- Cushions the end of a sprung wheel carrier's downward travel when the wheel drops off an edge.
- It sits at the foot of a vertical guide rod, 16 mm in diameter, which stands on a flat steel rib. The rib's top is z = 0, and its nearest edge runs 16 mm from the rod's axis.
- Standing, the carrier's flat underside is at z = 28. It must come to rest after dropping 25 mm.
- That underside is 38 mm wide and has a bore round the rod, 29 mm across at its mouth.
- At full drop, the spring and the carrier's weight press down with about 110 N on each rod.
- Floor dust and a trace of oil from the rod.
- It must stay in place with the carrier raised.
- Yearly need: 240.

28 mm of room less 25 mm of travel leaves 3 mm, so this is a flat ring 3 mm thick. A ring like that is cut from sheet, and NBR stands the rod's oil.

The outside diameter has to reach past the 29 mm mouth in the carrier, or the ring would slip into the bore. At 36 mm it bears on a band 3.5 mm wide and stays within the 38 mm underside. That band has π/4 x (36² - 29²) = 357 mm². The ring overhangs the rib's nearest edge by 2 mm, which leaves about 22 mm² of the band without support, so 110 N presses on 335 mm² with 0.3 MPa, which is light for rubber.

The hole is 15.5 mm for a 16 mm rod. The ring grips the rod by stretch and stays down when the carrier lifts, with no glue or clip.

CAD program (FreeCAD, mm):

```python
"""Droop stop."""

import FreeCAD as App
import Part
from FreeCAD import Vector

WHEEL_D = 150
AXLE_Z = WHEEL_D / 2
FLOOR_Z = 25
FLOOR_T = 4
FLOOR_TOP = FLOOR_Z + FLOOR_T
RIB_T = 10
RIB_TOP = FLOOR_TOP + RIB_T
ROD_D = 16
DROOP = 25
DROOP_D = 36
STOP_BORE = ROD_D - 0.5
ARM_LOW = -8
DROOP_T = AXLE_Z + ARM_LOW - DROOP - RIB_TOP
outside = DROOP_D
inside = STOP_BORE
height = DROOP_T

part = Part.makeCylinder(outside / 2, height)
part = part.cut(Part.makeCylinder(inside / 2, height))

result = part
Part.show(result)
```
